Wheels and brush arms on both sides of a tracked pool robot turn about a common line across its chassis. This part is that line. Distances are from the robot's middle, the same on both sides.

- The chassis walls have reamed 12 mm bores, from about 203 to 217.5 mm. Between the walls the way is free: the nearest part, a water duct, lies 8.5 mm from the line.
- A wheel with a 12.2 mm bore runs from 218 to 256 mm.
- A swinging arm with a bore of at least 12.25 mm follows, from 256.3 to 290 mm. There a recess of 19 mm diameter and 6 mm depth begins, open outward. Whatever retains the arm must fit in it and leave the arm free to swing.
- Worst load: 450 N on one wheel, at 237 mm, as the flooded robot is dragged over the pool's edge.
- Always wet, chlorinated; no grease.
- 4,000 a year.

One rod through both walls keeps left and right in line and needs no fixing in the plastic. Drawn 316 bar of 12 mm already fits the bores, so it is only cut off, chamfered, drilled and tapped. Passivating cleans the cut ends.

The wheel's load acts 19.5 mm outside the chassis bore. The bending stress is 450 × 19.5 / (π × 12³ / 32) = 52 MPa, about a quarter of the steel's yield strength.

The rod is 581.4 mm long, so each end stands 0.7 mm proud of the arm's recess. An M6 screw clamps an 18 mm washer against the rod, not against the arm, which stays free. The threads are 14 mm deep in 18 mm holes. Chamfers of 0.6 mm help the rod through the bores.

The model, in OpenSCAD:

```openscad
// Axle.

$fn = 96;

eps = 0.01;
SIDES = [-1, 1];
TRACK_X = 218;
AXLE_D = 12;
AXLE_END = 72.7;
AXLE_CHAMFER = 0.6;
AXLE_THREAD = [[6, 14], [5, 18]];  // [diameter, depth]

half = TRACK_X + AXLE_END;

module axle() {
    difference() {
        hull() {
            cylinder(d = AXLE_D, h = 2 * (half - AXLE_CHAMFER), center = true);
            cylinder(d = AXLE_D - 2 * AXLE_CHAMFER, h = 2 * half, center = true);
        }
        for (end = SIDES, thread = AXLE_THREAD)
            translate([0, 0, end * (half - (thread[1] - eps) / 2)])
                cylinder(d = thread[0], h = thread[1] + eps, center = true);
    }
}

axle();
```
